- Needed: 2,000 a year, to keep rain and hands off the spring hooks above a grill's lid hinge.
- Datum: the centre of the 16 mm bar that the hooks hang on.
- Two upright plates hold the bar. Their outer faces are 285 mm apart and flush with the bar's ends. Their top edges lie 27.7 mm above the datum and run from 43 mm in front of it to 17 mm behind it.
- The bar's ends are tapped M8, 20 mm deep; M8 x 20 button-head screws are to be used.
- The hooks turn on the bar and reach 12 mm above the datum.
- It bears only knocks, and stands outdoors.

With no load but knocks, 2.28 mm S235 sheet is enough, powder-coated against rain. The cover is one laser-cut blank with a tab folded down at each end, so it needs no weld.

The top is 60 mm wide, like the plates' upper edges. Its underside lies 30 mm above the bar's centre, which leaves 2.3 mm over the plates. The folds have an inside radius of 2.3 mm, so the plates' corners don't foul them.

The tabs lie flat against the plates and the bar's ends. They are 44 mm long and leave 14 mm below the centre of the 8.5 mm screw hole; their lower corners are rounded to 12 mm.

One screw on each side holds the cover by friction. If it slips, it tilts only a few degrees before the top rests on the plates.

The part in FreeCAD (millimetres):

```python
"""Hinge cover.

The origin is the middle of the top's underside, 30 mm above the bar's centre
and 13 mm in front of it. Y points up, Z to the front.
"""

import FreeCAD as App
import Part
from FreeCAD import Vector

cheek_t = 6.35
rail_t = 2.28
pivot_l = 10
thrust_t = 2
lower_cheek_x = 127
upper_cheek_x = lower_cheek_x + (cheek_t + thrust_t + pivot_l) / 2
upper_bar = (396, 54)
cover_y, cover_w, cover_h, cover_tab = 383, 60, 84, 44

cover_x, cover_bend = upper_cheek_x + cheek_t + rail_t / 2, 1.5 * rail_t


def edges_along(shape, axis, y):
    """The straight edges parallel to axis at height y."""
    found = []
    for edge in shape.Edges:
        if len(edge.Vertexes) != 2:
            continue
        a, b = [v.Point for v in edge.Vertexes]
        if abs(a.y - y) < 1e-4 and abs(b.y - y) < 1e-4 and (b - a).cross(axis).Length < 1e-4:
            found.append(edge)
    return found


# the space between the tabs, rounded to the inside of the bends
inside_l = 2 * cover_x - rail_t
inside = Part.makeBox(inside_l, cover_tab, cover_w, Vector(-inside_l / 2, -cover_tab, -cover_w / 2))
inside = inside.makeFillet(cover_bend - rail_t / 2, edges_along(inside, Vector(0, 0, 1), 0))

pin_hole = Part.makeCylinder(
    4.25,
    3 * cover_x,
    Vector(-1.5 * cover_x, upper_bar[1] - cover_h, cover_y - upper_bar[0]),
    Vector(1, 0, 0),
)

cover_l = 2 * cover_x + rail_t
cover = Part.makeBox(
    cover_l, cover_tab + rail_t, cover_w, Vector(-cover_l / 2, -cover_tab, -cover_w / 2)
)
cover = cover.makeFillet(cover_bend + rail_t / 2, edges_along(cover, Vector(0, 0, 1), rail_t))
cover = cover.cut(inside)
cover = cover.makeFillet(12, edges_along(cover, Vector(1, 0, 0), -cover_tab))
cover = cover.cut(pin_hole)

result = cover
Part.show(result)
```
